At each end of a pool robot a free roller on an upright post meets the pool's wall and lets the robot slide along it. Design the roller.

- Post, with its top as the datum: 11 mm across, 11 mm high above its bracket, ABS. A hole runs down its middle, 5.7 mm at its narrow end; 7.4 mm below the top it widens to 7.6 mm from underneath.
- The roller is held from below by a 2.9 mm thread-forming screw with a washer of 7 x 0.5 mm, and must still turn freely.
- The robot's nose reaches 9 mm beyond the post's axis; the roller has to stand out past it.
- The shell's edge lies 7.3 mm above the post's top.
- The roller stands in a pocket, open toward the pool's wall and 39 mm across at its narrowest. At a hard bump the post bends, and the roller's top bears on the pocket's back, about 1 mm behind it.
- Bumps: 13 kg, with the water inside, at 0.33 m/s.
- Chlorinated water and sand, no grease.
- 40,000 a year.

A roller that runs wet and ungreased on an ABS post wants acetal, and the number pays for a mould. It is a cup, open downward and placed over the post, so the top is closed to sand.

A diameter of 38 mm puts its rim 10 mm past the nose. The height is 17.5 mm, of which 6.7 mm is above the post, 0.6 mm under the shell's edge. Inside, a 5.4 mm spigot runs in the post's hole. A ring round the spigot's root rides on the post's top and keeps the rest of the cup off it. The spigot ends 0.4 mm below the step in the hole, so the washer clamps on the spigot and not on the post, and the roller stays free.

Twelve flutes run out at the open rim, so roller and core part without slides. They leave about 1 mm of wall there, the thinnest place under a bump.

The part in FreeCAD (millimetres):

```python
"""Guide roller. A fluted cup, open downward; its spigot runs in the post. z = 0 is the open rim, 10.8 below the post's top."""

import math
import FreeCAD as App
import Part
from FreeCAD import Vector

PILOT = 2.3
ROLLER_D = 38
ROLLER_H = 17.5
FLUTES = 12
SPIGOT_D, SPIGOT_Z = 5.4, 3


def peg(d, tip, root, draft):
    """A round boss, pin or hole: d across at its tip, growing toward its root by the draft."""
    way = tip - root
    grown = way.Length * math.tan(math.radians(draft))
    return Part.makeCone(d / 2 + grown, d / 2, way.Length, root, way)


def turned(points):
    """A solid of revolution about z, from its half section in (r, z)."""
    corners = [Vector(x, 0, z) for x, z in points]
    face = Part.Face(Part.makePolygon(corners + corners[:1]))
    return face.revolve(Vector(0, 0, 0), Vector(0, 0, 1), 360)


r, top = ROLLER_D / 2, ROLLER_H
roller = turned([(0, top), (r - 0.1, top), (r, top - 3), (r - 0.25, 0), (r - 3, 0), (r - 3.3, top - 2.2), (SPIGOT_D / 2 + 0.1, top - 2.2), (SPIGOT_D / 2, SPIGOT_Z), (PILOT / 2 + 0.05, SPIGOT_Z), (PILOT / 2 - 0.08, top - 2), (0, top - 2)])
rim = [e for e in roller.Edges if isinstance(e.Curve, Part.Circle) and abs(e.CenterOfMass.z - top) < 1e-6]
roller = roller.makeFillet(1.5, rim)
roller = roller.fuse(turned([(4.3, top - 2), (6, top - 2), (5.5, 10.8), (4.5, 10.8)])).removeSplitter()

tip = Vector(r + 1.1, 0, top - 5.5)
flute = peg(5.4, tip, Vector(r + 0.9, 0, -1), 1).fuse(Part.makeSphere(2.65, tip))
for i in range(FLUTES):
    roller = roller.cut(flute.rotated(Vector(0, 0, 0), Vector(0, 0, 1), i * 360 / FLUTES))

result = roller.removeSplitter()
Part.show(result)
```
